Body of an air-driven two-jaw gripper; it holds the cylinder and both jaws. Sizes in mm; z from the gripper's underside, x and y from the cylinder axis.

- Piston 30: stops at z=52.5. Spring 23.5: stands at z=41.5.
- Rod bush 13: z=35 to 41.5.
- End cover 34: above z=78.4; retaining ring's top z=81.5.
- Slide 44 x 6: sweeps z=1.5 to 34.5.
- Pressed jaw pins, 8 h6 along x: y=±13, z=12.5. Jaws lie beyond x=±8.5, below z=24.5; their 14.4 wide noses reach in between.
- Cover plate, 1 thick, under the pins: M3, front z=21.5, back z=20.
- Adapter, z=83: M5 at x=±21, y=±8; dowel 4 at x=21.
- M5 bolts from front: x=±21, z=55; x=±32, z=31.5. Back dowels 4: x=±21, z=43.
- Switch holders, M3 in front: x=±20, z=33 and 42.
- Air, 8 bar: G1/8 left, M5 front.
- Limit 350 g; 1,000 yearly.

The mass limit picks the material. The body has about 103 cm³, which is 0.29 kg in 7075-T6 and 0.8 kg in steel. It is milled from bar, since a casting would still need every bore and thread cut.

The cylinder steps down from 34 to 30, 26 and 13 mm, all open to the top, so one set-up keeps cover, piston and rod bush in line. The piston runs on the honed, hard anodised bore. Bolt holes of 5.5 mm, 42 apart, leave 3.25 mm beside it.

The block is 53 mm wide. Only the flange, 12 mm thick, grows to 75 mm, to take the bolts 64 apart. Below it two lugs, 16 x 12.3 mm, hold the pins in 7.97 mm seats, with 0.03 mm of interference. The 15 mm gap between them passes the jaw noses with 0.3 mm a side. A 48 x 14 mm pocket takes the slide. Ducts of 2 and 2.5 mm join the ports to the cylinder.

CAD program (CadQuery, mm):

```python
"""Housing."""

import cadquery as cq

M3, M5 = (3, 0.5, 2.5), (5, 0.8, 4.2)
G18 = (9.728, 0.907, 8.8)  # G1/8 to ISO 228, for the air fittings
M5_CLEAR = 5.5
LEAD_IN = 0.3
DRILL_POINT = 0.3  # length of a 118 degree point, in diameters
LENGTH, DEPTH, TOP_Z = 75, 42, 83
BLOCK_W, SHOULDER_Z, FLANGE_Z = 53, 37, 25
SHEET, PLATE_SUNK = 1, 0.2  # the cover plate lies under the housing's faces, so that the back seats on a flat plate
LUG_W, LUG_GAP, LUG_Z, LUG_CHAMFER = 16, 15, SHEET, 1
LUG_Y = DEPTH / 2 - PLATE_SUNK - SHEET
MOUNT_X, MOUNT_Y, DOWEL_D = 21, 8, 4  # M5 threads and an H7 hole for an ISO 8734 pin, to the robot's adapter plate
MOUNT_DEEP, MOUNT_DRILLED, DOWEL_DEEP, DOWEL_DRILLED, DOWEL_DRILL = 8, 10, 6, 7, 3.8
BOLTS = [(side * x, z) for x, z in ((21, 55), (32, 31.5)) for side in (-1, 1)]
BOLT_SINK_D = 9  # for ISO 4762 M5 heads
BOLT_SINK_DEEP = 12
BACK_DOWELS = [(side * MOUNT_X, 43) for side in (-1, 1)]  # locate it when it is bolted on by its back
BRACKET_X, BRACKET_Z, BRACKET_PITCH = 20, 33, 9
BRACKET_HOLES = [(side * BRACKET_X, BRACKET_Z + k * BRACKET_PITCH) for side in (-1, 1) for k in (0, 1)]
M3_DEEP, M3_DRILLED = 6, 7.5
PORT_X, PORT_ZS = -10, (43.5, 75.5)
PORT_DEEP = 6.2
PORT_DRILLED = 7.4
DUCT_D, DUCT_ZS, DUCT_DEEP = 2, (43.5, 74.5), 16
SIDE_PORT_ZS = (46, 70.5)  # clear of the shoulder for a 14 mm hexagon, and of the mounting threads
SIDE_PORT_DEEP, SIDE_PORT_DRILLED = 8.8, 10.2  # ISO 16030: 7.4 of full thread and a bottoming tap's lead, in a flat hole
SIDE_DUCT_D, SIDE_DUCT_ZS, SIDE_DUCT_DEEP = 2.5, (46, 73.5), 15
MOUTH_D = 34  # H7, the register for the end cover
RING_GROOVE_D, RING_GROOVE_W, RING_TOP_Z = 35.7, 1.6, 81.5  # DIN 472 groove for a 34 bore
BORE_D, BORE_LEAD_IN, SEAT_Z, STOP_Z = 30, 0.5, 78.4, 52.5
WELL_D, FLOOR_Z, GLAND_D = 26, 41.5, 13  # the gland is the rod bush's seat, H7 through the whole floor
POCKET_L, POCKET_W, POCKET_Z = 48, 14, 35  # room for the slide
PIN_D = 8
PIN_Y = 13
PIN_Z = 12.5
PRESS = 0.03  # interference of the guide pins
PIN_SEAT_D = PIN_D - PRESS
PLATE_SCREW_Z = 21.5
BACK_SCREW_Z = 20
BACK_HOLE_D = 5.4


def drilled(steps, point=True, lead_in=LEAD_IN):
    """A hole that runs down from z = 0 in steps of (diameter, depth), with a chamfered mouth and the drill's point."""
    outline, top = [(0, 0), (steps[0][0] / 2 + lead_in, 0)], lead_in
    for d, depth in steps:
        outline += [(d / 2, -top), (d / 2, -depth)]
        top = depth
    outline.append((0, -top - point * DRILL_POINT * steps[-1][0]))
    return cq.Workplane("XZ").polyline(list(dict.fromkeys(outline))).close().revolve(360, (0, 0), (0, 1)).val()


def tapped(thread, depth, drill_depth):
    return drilled([(thread[0], depth), (thread[2], drill_depth)], lead_in=0)


def dowel_hole():
    return drilled([(DOWEL_D, DOWEL_DEEP), (DOWEL_DRILL, DOWEL_DRILLED)])


STANDING = (True, True, False)

# Cylinder block and flange
housing = (
    cq.Workplane("XY", origin=(0, 0, SHOULDER_Z))
    .box(BLOCK_W, DEPTH, TOP_Z - SHOULDER_Z, centered=STANDING)
    .union(
        cq.Workplane("XY", origin=(0, 0, FLANGE_Z))
        .box(LENGTH, DEPTH, SHOULDER_Z - FLANGE_Z, centered=STANDING)
    )
)

# Two lugs that hold the guide pins, set back for the cover plate, and the slide's pocket between them
housing = (
    housing
    .union(cq.Workplane("XY", origin=(0, 0, LUG_Z)).box(LUG_W, 2 * LUG_Y, FLANGE_Z - LUG_Z, centered=STANDING))
    .cut(cq.Workplane("XY").box(LENGTH, LUG_GAP, FLANGE_Z, centered=STANDING))
    .faces("<Z").edges("|X").chamfer(LUG_CHAMFER)
    .cut(cq.Workplane("XY", origin=(0, 0, FLANGE_Z)).slot2D(POCKET_L, POCKET_W).extrude(POCKET_Z - FLANGE_Z))
)

# Mouth with ring groove, bore, spring well and the rod bush's seat
mouth, groove, bore, gland = MOUTH_D / 2, RING_GROOVE_D / 2, BORE_D / 2, GLAND_D / 2
housing = housing.cut(
    cq.Workplane("XZ")
    .polyline([
        (0, TOP_Z), (mouth + LEAD_IN, TOP_Z), (mouth, TOP_Z - LEAD_IN), (mouth, RING_TOP_Z), (groove, RING_TOP_Z),
        (groove, RING_TOP_Z - RING_GROOVE_W), (mouth, RING_TOP_Z - RING_GROOVE_W), (mouth, SEAT_Z),
        (bore + BORE_LEAD_IN, SEAT_Z), (bore, SEAT_Z - BORE_LEAD_IN), (bore, STOP_Z), (WELL_D / 2, STOP_Z),
        (WELL_D / 2, FLOOR_Z), (gland + LEAD_IN, FLOOR_Z), (gland, FLOOR_Z - LEAD_IN), (gland, POCKET_Z),
        (0, POCKET_Z),
    ])
    .close()
    .revolve(360, (0, 0), (0, 1))
)

# Mounting end: four threads and a dowel hole
end = cq.Workplane("XY", origin=(0, 0, TOP_Z))
housing = (
    housing
    .cut(end.rarray(2 * MOUNT_X, 2 * MOUNT_Y, 2, 2).eachpoint(tapped(M5, MOUNT_DEEP, MOUNT_DRILLED), True))
    .cut(end.pushPoints([(MOUNT_X, 0)]).eachpoint(dowel_hole(), True))
)

# Front: bolt holes, bracket threads, air ports and their ducts
front = cq.Workplane("XZ", origin=(0, -DEPTH / 2, 0))
bolt_hole = drilled([(BOLT_SINK_D, BOLT_SINK_DEEP), (M5_CLEAR, DEPTH)], lead_in=0)
housing = (
    housing
    .cut(front.pushPoints(BOLTS).eachpoint(bolt_hole, True))
    .cut(front.pushPoints(BRACKET_HOLES).eachpoint(tapped(M3, M3_DEEP, M3_DRILLED), True))
    .cut(front.pushPoints([(PORT_X, z) for z in PORT_ZS]).eachpoint(tapped(M5, PORT_DEEP, PORT_DRILLED), True))
    .cut(front.pushPoints([(PORT_X, z) for z in DUCT_ZS]).eachpoint(drilled([(DUCT_D, DUCT_DEEP)], lead_in=0), True))
)

# Back: two dowel holes
back = cq.Workplane("ZX", origin=(0, DEPTH / 2, 0))
housing = housing.cut(back.pushPoints([(z, x) for x, z in BACK_DOWELS]).eachpoint(dowel_hole(), True))

# Left side: the second pair of air ports
left = cq.Workplane("ZY", origin=(-BLOCK_W / 2, 0, 0))
side_port = drilled([(G18[0], SIDE_PORT_DEEP), (G18[2], SIDE_PORT_DRILLED)], point=False, lead_in=0)
side_duct = drilled([(SIDE_DUCT_D, SIDE_DUCT_DEEP)], lead_in=0)
housing = (
    housing
    .cut(left.pushPoints([(z, 0) for z in SIDE_PORT_ZS]).eachpoint(side_port, True))
    .cut(left.pushPoints([(z, 0) for z in SIDE_DUCT_ZS]).eachpoint(side_duct, True))
)

# Lugs: pin seats, and threads for the cover plate; the one at the back is countersunk
pin_seats = (
    cq.Workplane("ZY", origin=(-LUG_W / 2, 0, 0))
    .pushPoints([(PIN_Z, y) for y in (-PIN_Y, PIN_Y)])
    .eachpoint(drilled([(PIN_SEAT_D, LUG_W)]), True)
)
plate_thread = (
    cq.Workplane("XZ", origin=(0, -LUG_Y, 0))
    .pushPoints([(0, PLATE_SCREW_Z)])
    .eachpoint(tapped(M3, M3_DEEP, M3_DRILLED), True)
)
back_thread = (
    cq.Workplane("ZX", origin=(0, LUG_Y, 0))
    .pushPoints([(BACK_SCREW_Z, 0)])
    .eachpoint(drilled([(M3[0], M3_DEEP), (M3[2], M3_DRILLED)], lead_in=(BACK_HOLE_D - M3[0]) / 2), True)
)
housing = housing.cut(pin_seats).cut(plate_thread).cut(back_thread)

result = housing
```
